A tilting screen stands on a worktop by this one support. With the screen's hinge axis as datum, the cart's 4 mm top plate lies 124 mm below it. The worktop is a plastic deck over that plate and closes round the support, with sealant in the gap; its top lies 60 mm below the axis behind the support and 78 mm below it in front. The hinge head's flat underside, 40 mm wide and 28 mm deep, lies 18 mm below it. Four M5 bolts come up through the plate into the head, at 12 mm either side and 8 mm in front and behind. A 5.5 mm display lead with a 14.5 mm plug already on it comes up in the middle and must leave toward the rear, just under the head. Near its top the support stands in a notch 73 mm wide in the screen's housing. Someone may push the screen's top edge, 306 mm above the hinge, with 100 N. Disinfectant drips on it. Yearly need: 400.

The push gives 100 N x 430 mm = 43 N m at the foot. A block 64 mm wide and 44 mm deep spreads that: pushed rearward it pivots on its rear edge, and the front bolts see about 900 N each, which M5 carries easily.

The block is 106 mm high and has the same section all the way up, so it is sawn from a 6063 extrusion that already has the 16 mm cable bore and four 5.5 mm bolt ways. That saves drilling deep holes. The hinge head covers all five openings against drips.

The rear slot is 10 mm wide, 28 mm deep and open at the top. The plug is drawn out of the bore before the head goes on, and only the lead drops into the slot. This slot is open to the bore, so disinfectant that runs down the lead from the screen could follow it into the cart. The lead must therefore hang in a loop behind the block, lower than the slot's floor, before it rises to the screen; the floor lies 14 mm above the worktop, which is room enough for a 5.5 mm lead. A matching slot in front is blind, with 3 mm of metal left to the bore, so no liquid enters there. The block is powder coated.

The part in CadQuery (millimetres):

```python
"""Pedestal. It stands under the screen's drip edge: the hinge head covers the holes in its top and its front slot is blind. The lead leaves by the rear slot."""

import cadquery as cq

CLEAR = {2.5: 2.9, 3: 3.4, 4: 4.5, 5: 5.5, 6: 6.6, 8: 9}
CHASSIS_TOP = 1020
MONITOR_AT = (0, 10, 1144)
PEDESTAL_W = 64
PEDESTAL_Y = (-30, 14)
PEDESTAL_TOP = -18
SIDES = (-1, 1)


def notch(start, end):
    """The lead's slot, open at the pedestal's top, from start to end along Y."""
    return (
        cq.Workplane("XZ", origin=(0, start, PEDESTAL_TOP))
        .slot2D(PEDESTAL_NOTCH[1], PEDESTAL_NOTCH[0], 90)
        .extrude(start - end)
    )


PEDESTAL_HOLES = [(a * 12, b * 8) for a in SIDES for b in SIDES]
PEDESTAL_BORE, PEDESTAL_NOTCH = 16, (10, 56)
PEDESTAL_NOTCH_END = -PEDESTAL_BORE / 2 - 3

low = CHASSIS_TOP - MONITOR_AT[2]
pedestal = (
    cq.Workplane("XY", origin=(0, sum(PEDESTAL_Y) / 2, low))
    .rect(PEDESTAL_W, PEDESTAL_Y[1] - PEDESTAL_Y[0])
    .extrude(PEDESTAL_TOP - low)
    .edges("|Z")
    .fillet(4)
    .faces(">Z")
    .workplane(origin=(0, 0, PEDESTAL_TOP))
    .pushPoints(PEDESTAL_HOLES)
    .hole(CLEAR[5])
    .faces(">Z")
    .workplane(origin=(0, 0, PEDESTAL_TOP))
    .hole(PEDESTAL_BORE)
    .cut(notch(PEDESTAL_Y[0], PEDESTAL_NOTCH_END))
    .cut(notch(0, PEDESTAL_Y[1]))
)

result = pedestal
```
